Steered wheel modules hang under a heavy carrier on slewing bearings, and their cables allow less than one full turn. This fixed stop ends the turn at −146° and +182° from straight ahead. It sits on the flat underside of the seat, inside the bearing's bore of 178.5 mm radius and outside the seat's hole of 120 mm radius. The module's dog spans 8° either side of its own centre, at radii of 134 to 176 mm, and reaches from 68 to 18 mm below the seat. With the wheels straight ahead its centre lies toward the carrier's left side; all angles count from there, anticlockwise seen from above. Two sensors of 18 mm diameter hang at 143 mm radius, 151° either way. The motor can push the dog with 8.7 kN m. The yearly need is 72.

Both ends of travel can share one block. The dog's leading edge arrives at 182 + 8 = 190°, its other edge at −146 − 8 = −154°, which is 206°. The stop is therefore a ring sector from 190° to 206°.

Its inner radius of 156 mm passes the sensors, which reach 152 mm. Its outer radius of 176 mm stays inside the bearing's bore. At 40 mm high it overlaps the dog by 22 mm and clears the plate below by 28 mm.

The push is 8.7 kN m / 0.166 m = 52 kN. On 20 × 22 mm of contact that is 119 MPa, and bending at the foot reaches about 215 MPa. S355 plate, flame-cut at this thickness, takes both and welds to the seat. The weld carries the same bending, so the foot, which the program draws square, must be bevelled along both curved sides and welded through: a fillet with 5 mm legs all round would see about 285 MPa, over the 240 MPa or so that a fillet on S355 is allowed.

The part in CadQuery (millimetres):

```python
"""Seat stop. Z is the bearing's axis; the top, at z = 40, is welded to the seat, and the stop hangs from it.
X points to the dog's centre with the wheels straight ahead."""

import math
import cadquery as cq

SEAT_T = 40
STOP_ANGLES = (-146, 182)
SEAT_STOP_RADII = (156, 176)
TURRET_STOP_SPAN = 16


def polar(r, angle):
    return r * math.cos(math.radians(angle)), r * math.sin(math.radians(angle))


def stop_blank(radii, *angles):
    sector = cq.Workplane("XY").polyline([(0, 0), *[polar(2 * radii[1], angle) for angle in angles]]).close()
    return cq.Workplane("XY").circle(radii[1]).circle(radii[0]).extrude(SEAT_T).intersect(sector.extrude(SEAT_T))


SEAT_STOP = (SEAT_STOP_RADII, STOP_ANGLES[1] + TURRET_STOP_SPAN / 2, STOP_ANGLES[0] - TURRET_STOP_SPAN / 2)

result = stop_blank(*SEAT_STOP)
```
